Design the bar that ties a drone's wing to its body. One runs fore and aft under each side of the deck, so we need 200 a year.

Measure x forward from its rear end, which bears on the engine bulkhead. An M5 screw comes through the bulkhead along the bar's axis. Two thin frames hold the bar at x 131 to 134 and 489 to 492; it ends flush with the second. The wing's M6 bolts come down through the deck at x 151 and 409, and nobody can reach a nut from below. A connector bracket hangs underneath on two M3 screws at x 214 and 246.

At 3 g each wing bolt pulls up with 300 N. There is room for 25 mm of width and 15 mm of depth under the deck. The air is damp and salty.

With no access from below, the bar itself has to be the nut. I take 6061 flat bar, 16 mm wide and 10 mm deep, sawn to 492 mm. The M6 threads run right through, so each bolt has 10 mm of engagement.

The front bolt is the hard case, because it pulls some 80 mm from the nearest frame. Taking the bar as simply supported between the frames, both bolts together give about 20 N m there. The M6 hole leaves 10 mm of the width, so the section modulus is 10 × 10² / 6 = 167 mm³ and the stress is about 120 MPa. That is under half the yield of 6061-T6.

The rear end is tapped M5, 12 mm deep, on the axis, with 2.5 mm of metal above and below. The M3 threads also go through. A constant section means that sawing, drilling and tapping are the only cuts. Anodising protects it from the salt.

The part in build123d (millimetres):

```python
"""Wing rail. x runs forward, but its zero is the drone's: the bar's rear end lies at x = -219, so add 219 for the brief's x. z is up from the bar's axis."""

from collections import namedtuple
from functools import cache
from build123d import *

ROOT_PLUG_X = 11
ROOT_SCREW_PITCH = 32
WING_BOLTS = ((-68, 873), (190, 903))
FIREWALL_X = -222
HATCH_X = 270
FIREWALL_T = 3
FRAME_T = 3
RAIL = (16, 10)
RAIL_X = (FIREWALL_X + FIREWALL_T, HATCH_X + FRAME_T)
CUT = Mode.SUBTRACT
Drilled = namedtuple("Drilled", "at along d depth tap tap_depth countersink", defaults=(0, 0, 0))
PITCH = {3: 0.5, 4: 0.7, 5: 0.8, 6: 1, 10: 1.5}


def tapped(at, along, size, tap_depth, depth):
    return Drilled(tuple(at), tuple(along), size - PITCH[size], depth, size, tap_depth)


def drill(holes):
    """Cuts these holes, with their drill points and countersinks, from the part being built."""
    for h in holes:
        steps = [(h.countersink / 2 + 0.5, 0.5), (h.d / 2, (h.d - h.countersink) / 2)] if h.countersink else [(max(h.tap, h.d) / 2, 0.5)]
        steps += [(h.tap / 2, -h.tap_depth), (h.d / 2, -h.tap_depth)] if h.tap else []
        points = [(0, 0.5), *steps, (h.d / 2, -h.depth), (0, -h.depth - 0.3 * h.d)]
        profile = Face(Wire.make_polygon([(r, 0, z) for r, z in points]))
        add(Solid.revolve(profile, 360, Axis.Z).moved(Location(Plane(h.at, z_dir=-Vector(h.along)))), mode=CUT)


ROOT_SCREW_X = [ROOT_PLUG_X + s * ROOT_SCREW_PITCH / 2 for s in (-1, 1)]
LONGERON_HOLES = [tapped((RAIL_X[0], 0, 0), (1, 0, 0), 5, 12, 15)]
RAIL_HOLES = [*LONGERON_HOLES, *(tapped((x, 0, RAIL[1] / 2), (0, 0, -1), size, RAIL[1] + 2, RAIL[1] + 4) for size, places in ((6, [x for x, _ in WING_BOLTS]), (3, ROOT_SCREW_X)) for x in places)]


def frame_bar(wide, high, holes):
    """From the firewall to the main frame."""
    with BuildPart() as bar:
        with BuildSketch(Plane.YZ.offset(RAIL_X[0])):
            Rectangle(wide, high)
        extrude(amount=RAIL_X[1] - RAIL_X[0])
        drill(holes)
    return bar.part


@cache
def make_wing_rail():
    return frame_bar(*RAIL, RAIL_HOLES)


result = make_wing_rail()
```
